The drone's 5.8 GHz video transmitter needs a perch low down on the right skid, away from the other radios. Measure from the skid's axis, inboard and up.

A clamp on the skid offers a pocket open at the top: 10.5 mm wide, 4.5 mm deep, its middle 5 mm inboard, its floor 8 mm up and its rim 18 mm up. An M3 bolt crosses it 13 mm up and draws whatever stands in it against one wall.

The transmitter is 40 × 23 × 12 mm and weighs 24 g with its aerial. It is stuck on by a foam pad of 32 × 17 mm. Its centre belongs 26 mm inboard and 31 mm up, with the long side rising outboard at 29°. The aerial stands out from the upper end, and nothing near it may disturb its field. A hard landing multiplies the weight by 13. One per drone, 200 a year.

The load is tiny: 24 g at 13 g is 3 N. The aerial decides the material. A metal plate would end just beside it, so I use phenolic laminate, which does not conduct. At 200 a year it is simply routed from sheet.

The plate is 4 mm thick, to fill the 4.5 mm pocket and be drawn firmly against its wall. A tongue 10 mm wide stands on the pocket's floor, with a 3.2 mm hole for the bolt at 13 mm height.

Above the clamp the outline leans inboard and widens into a field of about 34 × 20 mm, set at the transmitter's angle. That takes the whole foam pad, while the transmitter overhangs a little on the free sides. The plate ends short of the aerial's leaves. All corners have a 1.5 mm radius.

The model, in FreeCAD:

```python
"""Transmitter plate."""

import math

import FreeCAD as App
import Part
from FreeCAD import Vector

M3_HOLE = 3.2
LEG_T = 4
FOOT_X, FOOT_W, FOOT_LOW, FOOT_BOLT_Z = -5, 10, 8, 13  # from the skid's axis
CLAMP_H = 18
SENDER_PLATE = [(-2, 33), (-16, 48), (-46, 31), (-36, 14), (-15, 26)]  # from the skid's axis


def rounded(points, radius):
    """A polygon with every corner rounded."""
    corners = [Vector(x, y, 0) for x, y in points]
    arcs = []
    for i, corner in enumerate(corners):
        back = (corners[i - 1] - corner).normalize()
        ahead = (corners[(i + 1) % len(corners)] - corner).normalize()
        half = back.getAngle(ahead) / 2
        setback = radius / math.tan(half)
        middle = (back + ahead).normalize() * (radius / math.sin(half) - radius)
        arcs.append((corner + back * setback, corner + middle, corner + ahead * setback))
    edges = []
    for i, arc in enumerate(arcs):
        edges.append(Part.LineSegment(arcs[i - 1][2], arc[0]).toShape())
        edges.append(Part.Arc(*arc).toShape())
    return Part.Face(Part.Wire(edges))


def foot():
    """The tongue that sits in a skid clamp, from the skid's axis: inner top corner round to outer top corner."""
    left, right = FOOT_X - FOOT_W / 2, FOOT_X + FOOT_W / 2
    return [(left, CLAMP_H + 0.5), (left, FOOT_LOW), (right, FOOT_LOW), (right, CLAMP_H + 0.5)]


outline = rounded([*foot(), *SENDER_PLATE], 1.5)
plate = outline.extrude(Vector(0, 0, LEG_T))
hole = Part.makeCylinder(M3_HOLE / 2, LEG_T + 2, Vector(FOOT_X, FOOT_BOLT_Z, -1))

result = plate.cut(hole)
Part.show(result)
```
